- Shades an infrared receiver at the front right corner of a classroom robot. The receiver should see a box 100 mm ahead, but not the floor.
- The circuit board slopes 20 degrees down to the front.
- Datum: a point on the board's top; x toward the right edge, y forward, z square to the board.
- Receiver: body 5 x 2.8 mm, centred at (0, 1.6), from z 1.2 to 8.1. Its 4 mm lens is centred at z 5.5 and reaches y 5.0. Soldered leads at x 0 and ±2.54.
- Board: 1.6 mm thick, edge at x 4.0, with a 2.4 mm hole at (0, -2.3) for a 2.2 x 6.5 tapping screw from below.
- A socket 8.5 mm high stands beyond x -4.45.
- The receiver is soldered in before this part is fitted.
- Pupils drive it into walls: 0.32 kg at 0.7 m/s, about 0.08 J.
- 5,000 a year.

The lens points 20 degrees downward, so the front wall rises as a sill to 5.8 mm, just above the lens's middle. Above it a window 6 mm wide and 2.5 mm high looks ahead. But the lens reaches up to z 7.5 and still sees floor over the sill, so that need is missed. The sill must rise to 8.8 mm (7.5 + 3.5 x tan 20°), and the window's top and the roof by the same 3 mm. The receiver then sees only what stands above its own level, so its sight of the box must be tested too. Roof and side walls, 1.2 and about 1 mm thick, keep off room light. Black ABS suits this, and injection moulding makes the small shape in one piece.

There is room for only one screw. It bites 4.9 mm into a round bulge at the back, where a 1.65 mm pilot hole has at least 1.2 mm of wall above its lead-in. A leg outside the board's edge stops the hood's front from swinging inward, and its 0.4 mm barb hooks underneath. Outward, only the screw's clamping holds it: if that slips, the hood swings about 6 degrees and then presses on the receiver. The bump test must therefore include knocks on the hood's outer front corner.

To pass the barb, the hood drops on 0.5 mm too far out and then moves in. The room inside is therefore 6.3 mm wide, 0.65 mm more than the receiver on each side, with a relief at the foot for the solder. The outside is 8.4 mm wide, 0.25 mm short of the socket. Wall bumps, and the floor still seen over the sill, are to be tested.

The model, in CadQuery:

```python
"""Right hood. It drops over its receiver, moves in until its leg hooks round the board's edge, and one screw holds it there."""

from math import radians, tan
import cadquery as cq

DRAFT = 1
RIB_DRAFT = 0.6
LEAD_IN = 0.3
BOARD_W = 80
BOARD_T = 1.6
HOOD_X = 36
HOOD_W, HOOD_H, HOOD_FRONT, HOOD_BACK, HOOD_ROOF = 8.4, 9.5, 6.5, 2.9, 1.2
BULGE_D, BULGE_OUT = 4.6, 1.7
LEG_T, LEG_L, LEG_Y, LEG_UP, LEG_DOWN, BARB, LEG_PLAY = 1.9, 3.6, 1.7, 5, 4.4, 0.4, 0.2
EYE_T = 2.8
EYE_Y, TUNNEL_W, RELIEF_X, RELIEF_L, RELIEF_H = 1.6, 6.3, 3.5, 2.2, 1.6  # room for the receiver, and for the solder on its outer leads
WINDOW_W, SILL_H, SILL_T = 6, 5.8, 1.1  # the sill under the window hides part of the floor from the lens
HOOD_SCREW_L = 6.5
TAPPING_PILOT = 1.65
BULGE_Y = BULGE_D / 2 - HOOD_BACK - BULGE_OUT


def drafted(diameter, length):
    """What a diameter grows to over that length, with the least draft."""
    return diameter + 2 * length * tan(radians(RIB_DRAFT))


def cored_hole(diameter, depth):
    """A hole that a drafted core pin forms from the hood's foot; diameter is that of its far end."""
    return cq.Solid.makeCone(drafted(diameter, depth) / 2, diameter / 2, depth)


def lead_in(diameter):
    """The chamfer of a bore that opens downward."""
    return cq.Solid.makeCone(diameter / 2 + LEAD_IN, diameter / 2 - LEAD_IN / 2, 1.5 * LEAD_IN)


def hood_tunnel():
    """The room in the right hood that the receiver stands in, with a relief over the solder of its outer leads."""
    back = EYE_Y - EYE_T / 2 - 2 * LEG_PLAY
    room = (
        cq.Workplane("XY")
        .moveTo(0, back)
        .rect(TUNNEL_W, HOOD_FRONT - SILL_T - back, centered=(True, False))
        .extrude(HOOD_H - HOOD_ROOF, taper=RIB_DRAFT)
    )
    relief = (
        cq.Workplane("XY")
        .center(RELIEF_X - HOOD_W / 2, EYE_Y)
        .rect(HOOD_W, RELIEF_L)
        .extrude(RELIEF_H, taper=DRAFT)
    )
    return room.union(relief)


edge, hook = BOARD_W / 2 - HOOD_X, -BOARD_T - LEG_PLAY
plan = (
    cq.Sketch()
    .push([(0, (HOOD_FRONT - HOOD_BACK) / 2)])
    .rect(HOOD_W, HOOD_FRONT + HOOD_BACK)
    .reset()
    .vertices("<Y")
    .fillet(0.8)
    .reset()
    .push([(0, BULGE_Y)])
    .circle(BULGE_D / 2)
    .reset()
    .clean()
)
leg = (
    cq.Workplane("XZ", origin=(0, LEG_Y, 0))
    .polyline([
        (edge - 0.6, 0), (edge + LEG_PLAY, 0), (edge + LEG_PLAY, hook), (edge - BARB, hook), (edge - BARB, hook - 1.2), (edge + 0.5, -LEG_DOWN),
        (edge + LEG_T - 0.1, -LEG_DOWN), (edge + LEG_T, 0), (edge + LEG_T - 0.1, LEG_UP - 1), (edge - 0.6, LEG_UP + 0.6),
    ])
    .close()
    .extrude(LEG_L / 2, both=True)
)
# the window that the receiver looks through
window = (
    cq.Workplane("XY", origin=(0, HOOD_FRONT, SILL_H))
    .box(WINDOW_W, 3 * SILL_T, HOOD_H - HOOD_ROOF - SILL_H, centered=(True, True, False))
)
screw = cq.Location((0, BULGE_Y, 0))

result = (
    cq.Workplane("XY")
    .placeSketch(plan)
    .extrude(HOOD_H, taper=RIB_DRAFT)
    .union(leg)
    .cut(hood_tunnel())
    .cut(window)
    .cut(cored_hole(TAPPING_PILOT, HOOD_SCREW_L).moved(screw))
    .cut(lead_in(TAPPING_PILOT + 0.2).moved(screw))
)
```
